Above the drive bays of a rack server an open gap shows between the bays' roof plate and the top cover, and this strip closes it across the front. Taking the plate's top face as zero height and the rack posts as zero depth, the plate reaches 13.2 mm forward; the cover begins at the posts, with its underside at 2.9 mm and its top at 3.9 mm, and rivet seats 13 mm across stand under it 7.5 mm behind the posts, at −188.9, −119.8, −33.8, 52.2, 138.2 and 188.9 mm from the centre line. At each end, 217.5 mm from the centre, an ear cover is fitted afterwards; its pocket is 4 mm deep sideways, reaches 7 mm forward of the posts and is open up to 2.1 mm height. Outward from the same line, a steel ear bracket already stands 2 mm forward of the posts, up to 1.85 mm height. The strip sees only knocks from hands, must need no fasteners, and 50,000 are made a year.

No fasteners are allowed, so the neighbours hold the strip. Five tongues, 2.8 mm thick, slide 8 mm under the cover into its 2.9 mm gap. They are 12 mm wide and stand at the centre and at 86 and 172 mm to each side, where they miss the rivet seats. A lug at each end, 1.9 mm high, reaches 3 mm past the wall line into the ear cover's pocket. Once the ear covers are on, the strip can't come forward.

The body is 434 mm long, which leaves 0.5 mm at each end, or 1 mm in all, between the ear covers. From 23 to 35 °C it grows 0.3 mm more than the steel chassis, and mouldings of this length vary by about ±0.4 mm, so at worst 0.7 mm of that is used. A 434.8 mm body would have only 0.2 mm in all, and could jam or bow.

It is injection moulded in flame-retardant PC-ABS. The top is flush with the cover at 3.9 mm, and the front stands 14.5 mm ahead of the posts, so it overhangs the plate's edge by 1.3 mm. A solid bar of this section would sink and warp over 434 mm. Five pockets from below therefore leave a 1.8 mm top and 1.8 mm long walls, with 1.5 mm ribs between them.

The part in CadQuery (millimetres):

```python
"""Bezel strip. z = 0 lies on the roof plate."""

import cadquery as cq

T = 1.0  # sheet
HEIGHT = 86.1
MID = HEIGHT / 2
WALL = 216.5
SIDES = (1, -1)
DRAFT = 0.6
EAR_Y = WALL + T
GROUP = 86
BEZEL_L = 14.5
GUIDE_DIMPLE = 2.9  # stands each guide plate off the floor or the cover
BAY_H = MID - GUIDE_DIMPLE - 2 * T  # from the middle to each guide plate

high = MID - BAY_H - T

bezel = (
    cq.Workplane("XY")
    .center(-BEZEL_L / 2, 0)
    .rect(BEZEL_L, 2 * EAR_Y - 1)  # room between the ear covers for growth and moulding scatter
    .extrude(high, taper=DRAFT)
)

pockets = (
    cq.Workplane("XY")
    .center(-BEZEL_L / 2, 0)
    .rarray(1, GROUP, 1, 5)
    .rect(BEZEL_L - 3.6, GROUP - 1.5)
    .extrude(high - 1.8)
    .edges("|Z")
    .fillet(0.8)
)

# tongues under the cover
tongues = (
    cq.Workplane("XY")
    .center(3.5, 0)
    .rarray(1, GROUP, 1, 5)
    .rect(9, 12)
    .extrude(high - T - 0.1)
)

# held by the ear covers
ears = (
    cq.Workplane("XY")
    .pushPoints([(-4.6, s * (EAR_Y + 1)) for s in SIDES])
    .rect(4.4, 4)
    .extrude(1.9)
)

result = bezel.cut(pockets).union(tongues).union(ears)
```
